This part joins a server rail's track to the front rack post and carries the post latch. Zero is the post's front face and the rail's centre line, with distances outward from the track's upright outer face. The track is 38 mm wide, with 4.1 mm fixing holes 28 and 47 mm back on the centre line and 69.5 mm back at ±11 mm, and 3 mm locating holes 41 and 77 mm back on the centre line. The post's edge is at 2.25 mm. Two 8.9 mm square pegs pass at 9.8 mm, ±15.875 mm, with an M5 screw midway; their housing has 3.0 mm studs at ±7 mm. The latch is a plate 37.2 mm wide and 1.5 mm thick that slides 15.5 mm back and tilts 3.2° about its front end. Its two 5 mm bolts, 45 mm back at ±11 mm, must lock from 0 to 4 mm of draw and again at 15 mm. A fingertip reaches the latch 58 mm back. Loads are 190 N down and 60 N forward. Length is limited to 88 mm and height to 44.45 mm; 200,000 a year, indoors.

Only 2.25 mm separates the track from the post's edge, so a single 1.2 mm sheet passes between them and then turns up into the flange in front of the post. The part is stamped from DC01 steel and barrel-plated afterwards, which also covers the cut edges.

The body is a U, 83 mm long and 40.7 mm wide, whose walls straddle the track with 0.15 mm a side. The flange is 43.4 mm wide. It has 9.1 mm square holes for the pegs, and countersunk 3.2 mm holes so that the housing's studs can be staked flush.

Two clips, bent up out of the walls, guide the latch with 0.6 mm a side. Their undersides are 5.25 mm above the bracket's own face, because the latch's top rises to about 4.9 mm there. Slots 6.2 mm wide form the seats: a 9.3 mm pair for the working range and a 6.7 mm pair for the open position. A 12.5 mm hole admits the fingertip.

The model, in CadQuery:

```python
"""Front bracket.

x runs forward from the post's front face, y across the rail from its centre line, and z outward.
The track's outer face is at z = TRACK_TOP = 8.55, not at z = 0.
"""

import cadquery as cq

T, R, SLIDE_R, PLAY = 1.2, 1.2, 1, 0.15  # sheet, inner bend radius, the same at the running faces, sliding play a side
RELIEF, CORNER = 1.5, 0.6
SIDES = (1, -1)
SERVER_W = 426
STAND_OFF = T
PEG_Y = 31.75 / 2
PEG_Z = (465.1 - SERVER_W) / 2 - STAND_OFF
FLANGE_W, FLANGE_FOOT, FLANGE_TOP, PEG_HOLE, SCREW_HOLE = 43.4, 11.3, 25.1, 9.1, 5.5
STAKE_Y = 7
STAKE_D = 3
STAKE_PLAY = 0.2  # over a block's studs: it takes up the scatter between their cast pitch and the flange's punched one
FLUSH_D = 4
HOLE_PLAY, SINK = 0.1, 0.8  # over the shank; depth of a countersink
INNER_H = 7.2
BEAD_Z = INNER_H - T - SLIDE_R
TRACK_W, TRACK_TOP = 38, INNER_H + PLAY + T
TRACK_H = TRACK_TOP - (BEAD_Z - PLAY - T)
LOCATOR_X, LOCATOR_D = -41, 3
CHANNEL_W = TRACK_W + 2 * (T + PLAY)
CHANNEL_H = TRACK_H + 2 * (T + PLAY)
CHANNEL_TOP = TRACK_TOP + PLAY + T
BRACKET_TOP = TRACK_TOP + T
SLIDER_W = 37.2
GUIDE_X = -45
GUIDE_Y = 11
GUIDE_D = 5
GUIDE_PLAY = 0.6
THICK_POST = (-0.3, 4)
HELD_OPEN = (15, 16.7)
PUSH_X, PUSH_D = -58, 12.5  # a finger lifts the latch out of its seats through this hole, from inside the rack
STUD_X = -28
BRACKET_L, BRACKET_FOOT = 83, CHANNEL_TOP - CHANNEL_H
BRACKET_RIVETS, BRACKET_NOTCH = [(-69.5, 11), (-69.5, -11), (-47, 0)], 4
WALL_ROOT, WALL_END = CHANNEL_W / 2 - T - R - CORNER, -R - RELIEF
CLIP_X, CLIP_Y, CLIP_R, CLIP_LEG, CLIP_Z = (-60, -52), SLIDER_W / 2, 0.6, 2.5, 15
SLIT_X, SLIT_Y, SIGHT_X, SIGHT = -14.5, 13.5, -20, 4
CUT = T + R + CORNER  # depth of the cuts from the top of the web


def channel(width, height, radius):
    """A block along the bracket, standing on its foot, with its two upper edges rounded."""
    return (
        cq.Workplane("XY", origin=(-BRACKET_L, 0, BRACKET_FOOT))
        .box(BRACKET_L + WALL_END, width, height, centered=(False, True, False))
        .edges("|X and >Z")
        .fillet(radius)
    )


def peg_flange():
    """The flange that meets a post, bent up from the web."""
    bend = (
        cq.Workplane("XZ")
        .polyline([
            (WALL_END, BRACKET_TOP - T),
            (T, BRACKET_TOP - T),
            (T, FLANGE_FOOT),
            (0, FLANGE_FOOT),
            (0, BRACKET_TOP),
            (WALL_END, BRACKET_TOP),
        ])
        .close()
        .extrude(WALL_ROOT, both=True)
        .edges(cq.selectors.NearestToPointSelector((0, 0, BRACKET_TOP)))
        .fillet(R)
        .edges(cq.selectors.NearestToPointSelector((T, 0, BRACKET_TOP - T)))
        .fillet(R + T)
    )
    peg_holes = (
        cq.Workplane("YZ")
        .pushPoints([(s * PEG_Y, PEG_Z) for s in SIDES])
        .rect(PEG_HOLE, PEG_HOLE)
        .extrude(T)
        .edges("|X")
        .fillet(CORNER)
    )
    screw_hole = cq.Workplane("YZ", origin=(0, 0, PEG_Z)).circle(SCREW_HOLE / 2).extrude(T)
    plate = (
        cq.Workplane("XY", origin=(0, 0, FLANGE_FOOT))
        .box(T, FLANGE_W, FLANGE_TOP - FLANGE_FOOT, centered=(False, True, False))
        .edges("|X")
        .fillet(1)
        .cut(peg_holes)
        .cut(screw_hole)
    )
    back = cq.Workplane(cq.Plane(origin=(0, 0, PEG_Z), xDir=(0, 1, 0), normal=(-1, 0, 0)))
    plate = (
        plate.copyWorkplane(back)
        .pushPoints([(s * STAKE_Y, 0) for s in SIDES])
        .cskHole(STAKE_D + STAKE_PLAY, STAKE_D + HOLE_PLAY + 2 * SINK, 90)
    )
    return bend.union(plate)


wall_h = BRACKET_TOP - BRACKET_FOOT
bracket = (
    channel(CHANNEL_W, wall_h, R + T)
    .cut(channel(CHANNEL_W - 2 * T, wall_h - T, R))
    .union(peg_flange())
)

# Clips that keep the latch's tail on the bracket and guide it, bent up out of the walls
clip_w = CLIP_X[1] - CLIP_X[0]
clip_gaps = (
    cq.Workplane("XY")
    .pushPoints([(sum(CLIP_X) / 2, s * (WALL_ROOT + 5)) for s in SIDES])
    .box(clip_w + 2 * RELIEF, 10, BRACKET_TOP, centered=(True, True, False))
)
clip_in = CLIP_Y + CLIP_R
clips = (
    cq.Workplane("YZ", origin=(CLIP_X[0], 0, 0))
    .polyline([
        (0, BRACKET_TOP - T),
        (clip_in + T, BRACKET_TOP - T),
        (clip_in + T, CLIP_Z + T),
        (CLIP_Y - CLIP_LEG, CLIP_Z + T),
        (CLIP_Y - CLIP_LEG, CLIP_Z),
        (clip_in, CLIP_Z),
        (clip_in, BRACKET_TOP),
        (0, BRACKET_TOP),
    ])
    .close()
    .extrude(clip_w)
    .edges("|X")
    .edges(">>Y[-2]")
    .fillet(CLIP_R)
    .edges("|X and >Y")
    .fillet(CLIP_R + T)
    .mirror("XZ", union=True)
)
bracket = bracket.cut(clip_gaps).union(clips)

top = cq.Workplane("XY", origin=(0, 0, BRACKET_TOP))

# Seats for the latch's guides
for start, end in (THICK_POST, HELD_OPEN):
    bracket = (
        bracket.copyWorkplane(top)
        .pushPoints([(GUIDE_X - (start + end) / 2, s * GUIDE_Y) for s in SIDES])
        .slot2D(end - start + GUIDE_D, GUIDE_D + 2 * GUIDE_PLAY)
        .cutBlind(-CUT)
    )

# The finger's hole, and the notch that runs into it
bracket = (
    bracket.copyWorkplane(top)
    .pushPoints([((PUSH_X - BRACKET_L - 1) / 2, 0)])
    .rect(BRACKET_L + 1 + PUSH_X, BRACKET_NOTCH)
    .cutBlind(-CUT)
    .pushPoints([(PUSH_X, 0)])
    .circle(PUSH_D / 2)
    .cutBlind(-CUT)
)

# Slits, sight, locator and stud holes
sight = (
    cq.Workplane("XY", origin=(SIGHT_X, 0, BRACKET_TOP))
    .rect(SIGHT, SIGHT)
    .extrude(-CUT)
    .edges("|Z")
    .fillet(CORNER)
)
bracket = (
    bracket.cut(sight)
    .copyWorkplane(top)
    .pushPoints([(SLIT_X, s * (SLIT_Y + 5)) for s in SIDES])
    .rect(RELIEF, 10)
    .cutBlind(-CUT)
    .pushPoints([(LOCATOR_X, 0)])
    .circle(LOCATOR_D / 2)
    .cutBlind(-CUT)
    .pushPoints([(STUD_X, 0)])
    .circle((FLUSH_D + HOLE_PLAY) / 2)
    .cutBlind(-CUT)
)

# Countersunk rivet holes
bracket = (
    bracket.copyWorkplane(top)
    .pushPoints(BRACKET_RIVETS)
    .cskHole(FLUSH_D + HOLE_PLAY, FLUSH_D + HOLE_PLAY + 2 * SINK, 90)
)

result = bracket
```
